A plane's blade is clamped by a plate that rocks over a fulcrum; this screw, turned by thumb and finger, lifts the plate's tail and so sets the clamp force.

Heights are from the steel plate it pushes on. The clamp plate has an M6 through thread there, from 11 mm up to 18.5 mm. Its top face slopes by 7 degrees along its length, and it is about 21 mm wide. The steel plate's rounded end lies, at the worst setting, only 3.7 mm beyond the screw's axis, so the point of contact must stay inside that.

Normal force is 200 to 400 N; a strong hand reaches 800 N, at about 0.67 N·m. The screw is undone at every sharpening, in a damp shop, and must not seize in the iron thread. Make 20,000 a year.

Brass against an iron thread doesn't rust solid, and it turns and knurls easily from bar, so I take C360 brass.

The screw is 22 mm long under the head. With its tip on the steel, the head's underside is 3.5 mm above the clamp plate at the axis and still about 2 mm above it at the high side of the slope. That is room for take-up with a thinner blade.

The end tapers from 6 to 4 mm. A 2 mm tip radius stays inside the 3.7 mm available, and 800 N on it is 64 MPa.

For grip the head is 19 mm across, a little under the clamp plate's width, with a knurled band 5.5 mm high. At 0.67 N·m the fingers push with 0.67 / 0.0095 = 70 N at the rim. A low dome suits the palm. A neck 4.6 mm across and 2 mm long under the head lets the threading tool run out. The dome is turned in a second chucking.

The part in OpenSCAD (millimetres):

```openscad
// Thumbscrew, head up. The origin is on the axis at the head's underside; the steel plate, from which the brief measures, is at z = -22.

$fn = 96;

M6 = 6;
CHAMFER = 0.5;
THUMB_L = 22;
THUMB_D = 19;
THUMB_BAND = 5.5;
THUMB_DOME = 2.5;
THUMB_TIP_D = 4;
THUMB_NECK_D = 4.6;
THUMB_NECK_L = 2;

// the spherical top, centred on the axis
dome_r = (pow(THUMB_D / 2, 2) + pow(THUMB_DOME, 2)) / (2 * THUMB_DOME);
dome_angle = asin(THUMB_D / 2 / dome_r);
dome_steps = 16;
top = THUMB_BAND + THUMB_DOME;

module screw() {
    rotate_extrude()
        polygon(concat(
            [
                [0, -THUMB_L],
                [THUMB_TIP_D / 2, -THUMB_L],
                [M6 / 2, (M6 - THUMB_TIP_D) / 2 - THUMB_L],
                [M6 / 2, -THUMB_NECK_L],
                [THUMB_NECK_D / 2, -THUMB_NECK_L],
                [THUMB_NECK_D / 2, 0],
                [THUMB_D / 2 - CHAMFER, 0],
                [THUMB_D / 2, CHAMFER],
                [THUMB_D / 2, THUMB_BAND]  // its band is knurled
            ],
            [
                for (i = [dome_steps - 1 : -1 : 0])
                    let (a = dome_angle * i / dome_steps)
                        [dome_r * sin(a), top - dome_r * (1 - cos(a))]
            ]
        ));
}

screw();
```
